- Covers the raw upright edges of a sideboard's doors, where hands and passing chairs touch them.
- Datum: lower end of the door's finished edge. The board is 18 mm thick and 696 mm high. The strips on its top and bottom edges add 1 mm each, and their ends must be covered too.
- Where two doors meet, the bare boards are 5 mm apart. At least 2 mm must stay open after both are covered.
- Wiped with a damp cloth; knocked now and then; no sharp edges. It has to match the white door.
- Four per cabinet, 800 a year.

The raw board must be sealed against damp and protected from knocks, within 1.5 mm per door at the meeting edge. White PVC strip, 1 mm thick, leaves a 3 mm gap between the doors. It is bought as extruded strip, cut to length, glued on with hot-melt and trimmed, which needs no tooling of its own.

It is 18 mm wide, the same as the board, and 698 mm long, so it runs past the ends of the top and bottom strips and hides their joints from the side. Both outer long edges are eased by 0.5 mm at 45 degrees. That takes off the sharp corner and leaves 0.5 mm of full-width strip at the glue line. Square ends would leave a sharp edge 17 mm long at each corner of the door, so each end is eased by 0.5 mm as well, across its outer face and down both sides, with a file after trimming. The eased sides line up with the eased edges of the top and bottom strips, whose ends stay covered.

CAD program (CadQuery, mm):

```python
"""Door long band. It lies along x, glued at z = 0, with the origin at the middle of its length: the lower end of the door's edge is at x = -349."""

import cadquery as cq

HEIGHT = 750
BOARD = 18
BAND, BAND_BREAK = 1, 0.5
BAND_HALF = [(BOARD / 2, 0), (BOARD / 2, BAND - BAND_BREAK), (BOARD / 2 - BAND_BREAK, BAND)]
BAND_SECTION = BAND_HALF + [(-y, z) for y, z in reversed(BAND_HALF)]
FOOT_H = 30
CEILING = HEIGHT - BOARD
REVEAL = 2
DOOR_H = CEILING - FOOT_H - 2 * REVEAL
length = DOOR_H

band = cq.Workplane("YZ").polyline(BAND_SECTION).close().extrude(length / 2, both=True)
# The ends are eased like the long edges, all round but at the glue line
result = band.faces("|X").edges("not <Z").chamfer(BAND_BREAK)
```
